- Holds a 190 g scanning lidar level behind an open slot in a robot's front.
- Datum: top of the supporting sheet, under the lidar's axis; y rearward.
- Lidar: base 58 x 58 mm, underside at z 21 so that it looks through the slot. M3 threads in its underside at x ±23, y ±18.
- Support: M4 nuts at x ±49, y 6 and 18. Beyond x ±32 the sheet ends at y -2.
- The bracket goes in with the lidar already on it, screwed down from above.
- Room: 35 mm ahead of the axis. A circuit board's front edge lies 27 mm behind it, 7 mm above the sheet.
- Light from the slot falls in here; bright surfaces could disturb the scan.
- Indoor use, 3,000 a year.

The lidar must stand 21 mm above the sheet, and the M4 screws must be reached beside it. A hat section does both: a raised top with a foot at each side. It is laser-cut from 2 mm mild steel and bent four times, which needs no tool of its own.

The top is 76 mm wide, so the lidar's 58 mm base rests on the flat between the bends. Four 3.4 mm holes take its screws from below. The feet run out to x ±57. Their screws at ±49 lie 20 mm outside the lidar's base, clear for a driver from above.

The bracket is 49 mm deep, centred under the lidar. The front part of each foot overhangs the edge of the supporting sheet, which a 190 g load allows. It is tumbled and painted black, so that it throws little light back into the scan.

The model, in FreeCAD:

```python
"""Lidar bracket, drawn in the robot's coordinates: the brief's datum lies at x 0, y -214, z 91."""

import math
import FreeCAD as App
import Part
from FreeCAD import Vector

SIDES = (1, -1)  # right, left
CLEAR = {3: 3.4, 4: 4.5, 5: 5.5, 6: 6.6, 8: 9}  # ISO 273 clearance holes


def both_sides(points):
    """Points of the right side, and their mirror images on the left."""
    return [(s * p[0], *p[1:]) for s in SIDES for p in points]


CASTER_H = 88
BRIDGE_T = 3
BRIDGE_TOP = CASTER_H + BRIDGE_T
LIDAR_Y = -214
LIDAR_Z = 112
LIDAR_HOLES = 46
LIDAR_SCREWS = both_sides([(49, -196), (49, -208)])
SMALL_SHEET = 2


def symmetric(half):
    """The corners of an outline, from those of its right half."""
    return [*half, *[(-p[0], *p[1:]) for p in reversed(half)]]


def profile(corners, y):
    """A face at y, bounded by lines and arcs through corners (x, z) or (x, z, radius)."""
    points, turns = [Vector(c[0], y, c[1]) for c in corners], []
    for k, (p, c) in enumerate(zip(points, corners)):
        if len(c) < 3:
            turns.append([p])
            continue
        a = (points[k - 1] - p).normalize()
        b = (points[(k + 1) % len(points)] - p).normalize()
        half = math.acos(a.dot(b)) / 2
        reach = c[2] / math.tan(half)
        middle = (a + b).normalize() * (c[2] / math.sin(half) - c[2])
        turns.append([p + a * reach, p + middle, p + b * reach])
    edges = []
    for turn, following in zip(turns, turns[1:] + turns[:1]):
        if len(turn) == 3:
            edges.append(Part.Arc(*turn).toShape())
        edges.append(Part.LineSegment(turn[-1], following[0]).toShape())
    return Part.Face(Part.Wire(edges))


def pierce(shape, points, d, z=0, reach=10):
    """Upright holes through the sheet that lies at height z."""
    return shape.cut([Part.makeCylinder(d / 2, 2 * reach, Vector(x, y, z - reach)) for x, y in points])


def lidar_bracket_section():
    """The section of the bent sheet; the inside radius is its thickness."""
    t = SMALL_SHEET
    inner, outer = 37 - t / 2, 37 + t / 2
    under = symmetric([(57, BRIDGE_TOP), (inner, BRIDGE_TOP, 2 * t), (inner, LIDAR_Z - t, t)])
    over = symmetric([(57, BRIDGE_TOP + t), (outer, BRIDGE_TOP + t, t), (outer, LIDAR_Z, 2 * t)])
    return under + over[::-1]


def lidar_holes():
    return both_sides([(LIDAR_HOLES / 2, LIDAR_Y + e * (LIDAR_HOLES / 2 - 5)) for e in SIDES])


bracket = profile(lidar_bracket_section(), LIDAR_Y - 24.5).extrude(Vector(0, 2 * 24.5, 0))
bracket = pierce(bracket, LIDAR_SCREWS, CLEAR[4], BRIDGE_TOP)
bracket = pierce(bracket, lidar_holes(), CLEAR[3], LIDAR_Z)

result = bracket
Part.show(result)
```
